- Lets the nose camera of a robot car tilt by hand, 30° down to 15° up, and ends the travel at both limits.
- Datum: the level tilt axis; x right, y forward, z up, mm.
- Two fixed bushes on the axis have flanges whose faces stand 46 apart. M3 shoulder screws come through them from outside.
- Camera: board 38 x 38, holes for M2.5 on 28 x 28, front face at y 3 when level, lens up to 16 across pointing forward.
- Fixed nose panel: rear face at y 17.5. It is open from z −20 to 10, and up to z 16 in the middle. Lower down it is open again: below z −28 to the left of x 7, and below z −42 to the right.
- Friction at the bushes holds the angle; the camera weighs 16 g.
- 500 a year.

Camera, pivots and both stops can share one U of 1.5 mm 5052 with two bends, laser-cut, tumbled and coated.

The face stands 9 mm ahead of the axis. Standoffs 6 mm long, pressed into it, put the board at y 3, and the lens looks through an 18 mm hole. The arms are 46 mm apart outside, to fit between the bush flanges, and each takes a clinch nut for its shoulder screw.

The stops come from the outline. The top edge is 19.4 mm above the axis: at 30° down it reaches 9 cos 30° + 19.4 sin 30° = 17.5 mm forward, which is the panel. Tilting up, the bottom edge would swing into the panel's opening. So a tail 8 mm wide goes down to 34 mm and meets the panel at 15°: 9 cos 15° + 34 sin 15° = 17.5. At that point it is 30.5 mm below the axis. The panel is open there on the left, so the tail is on the right.

The part in build123d (millimetres):

```python
"""Camera cradle. Tilts about its origin. Its bends lead it in between the bushes' flanges, which grip it until its screws are in: the coats on its arms and under the flanges take up 0.3."""

from itertools import combinations
from math import radians, tan
from build123d import *

SHEET = 1.5
CLINCH_D = 4.2
CAMERA_HOLES = 28
CRADLE_W, CRADLE_H, CRADLE_FACE, CRADLE_DEPTH, CRADLE_TAIL = 46, 38.8, 9, 16, (8, 34)  # its top and its tail end the tilt on the nose panel


def outline(corners):
    """A face through corners (u, v) or (u, v, radius)."""
    with BuildSketch(mode=Mode.PRIVATE) as face:
        Polygon(*[c[:2] for c in corners], align=None)
        for u, v, radius in (c for c in corners if len(c) == 3):
            fillet(face.vertices().sort_by_distance((u, v, 0))[0], radius)
    return face.sketch


def both(corners):
    """The corners of the right half, and their mirror images."""
    return [*corners, *((-c[0], *c[1:]) for c in reversed(corners))]


def seams(p, q):
    """The straight stretches that the rims of two faces share."""
    for e in p.edges().filter_by(GeomType.LINE):
        a, way = e @ 0, e % 0
        for f in q.outer_wire().edges().filter_by(GeomType.LINE):
            if all((f @ k - a).cross(way).length < 1e-4 for k in (0, 1)):
                low, high = sorted((f @ k - a).dot(way) for k in (0, 1))
                if min(high, e.length) - max(low, 0) > 1:
                    yield a + way * max(low, 0), a + way * min(high, e.length)


def fold(sketches, t, into):
    """Sheet t thick from the sketches of its facets, drawn on one skin up to the lines where they meet.
    Each such line becomes a bend of radius t. The first facet's metal lies toward into."""
    skins = [s.faces()[0] for s in sketches]
    flats, bends = list(skins), []
    normals = {0: Vector(into)}
    for i, j in combinations(range(len(skins)), 2):
        for a, b in seams(skins[i], skins[j]):
            way = (b - a).normalized()
            u, v = (way.cross(skins[k].normal_at()) for k in (i, j))
            u, v = (w if skins[k].is_inside((a + b) / 2 + w * 0.2) else -w for k, w in ((i, u), (j, v)))
            hinge, angle = Axis(a, v.cross(u)), 180 - u.get_angle(v)
            normals[j] = normals[i].rotate(Axis((0, 0, 0), hinge.direction), angle)
            reach = 2 * t if v.dot(normals[i]) > 0 else -t
            setback = abs(reach) * tan(radians(angle / 2))
            for k, w in ((i, u), (j, v)):
                near, far = a - way * t, b + way * t
                flats[k] = flats[k].cut(Face(Wire.make_polygon([near, far, far + w * setback, near + w * setback]))).faces().sort_by(SortBy.AREA)[-1]
            bends.append((i, j, a, b, u * setback, v * setback, reach, hinge.direction, angle))
    solids = [Solid.extrude(flat, normals[k] * t) for k, flat in enumerate(flats)]
    for i, j, a, b, u, v, reach, about, angle in bends:
        way, low, high = (b - a).normalized(), 0, (b - a).length
        for k, w in ((i, u), (j, v)):
            ends = [(Vector(p) - a).dot(way) for p in flats[k].vertices() if (Vector(p) - a - w).cross(way).length < 1e-4]
            low, high = max(low, min(ends)), min(high, max(ends))
        p, q, n = a + u + way * low, a + u + way * high, normals[i]
        solids.append(Solid.revolve(Face(Wire.make_polygon([p, q, q + n * t, p + n * t])), angle, Axis(p + n * reach, about)))
    return solids[0].fuse(*solids[1:], tol=1e-5).clean()


def upright(x):
    """A plane along the car, in y and z."""
    return Plane.YZ.offset(x)


def across(y):
    """A plane across the car, in x and z."""
    return Plane.XZ.offset(-y)


w, h = CRADLE_W / 2, CRADLE_H / 2
side, (tail_w, tail_l) = w - 4, CRADLE_TAIL
with BuildPart() as cradle:
    with BuildSketch(across(CRADLE_FACE)) as face:
        add(outline([(-side, -h, 2), (side - tail_w, -h, 2), (side - tail_w, -tail_l, 2), (side, -tail_l, 2), *both([(side, -11), (w, -11), (w, 11), (side, 11), (side, h, 2)])]))
        Circle(9, mode=Mode.SUBTRACT)
        with GridLocations(CAMERA_HOLES, CAMERA_HOLES, 2, 2):
            Circle(CLINCH_D / 2, mode=Mode.SUBTRACT)
    with BuildSketch(upright(w)) as arm:
        add(outline([(CRADLE_FACE, -11), (CRADLE_FACE, 11), (CRADLE_FACE - CRADLE_DEPTH, 11, 6), (CRADLE_FACE - CRADLE_DEPTH, -11, 6)]))
        Circle(CLINCH_D / 2, mode=Mode.SUBTRACT)
    add(fold([face.sketch, arm.sketch, arm.sketch.mirror(Plane.YZ)], SHEET, (0, -1, 0)))

result = cradle.part
```
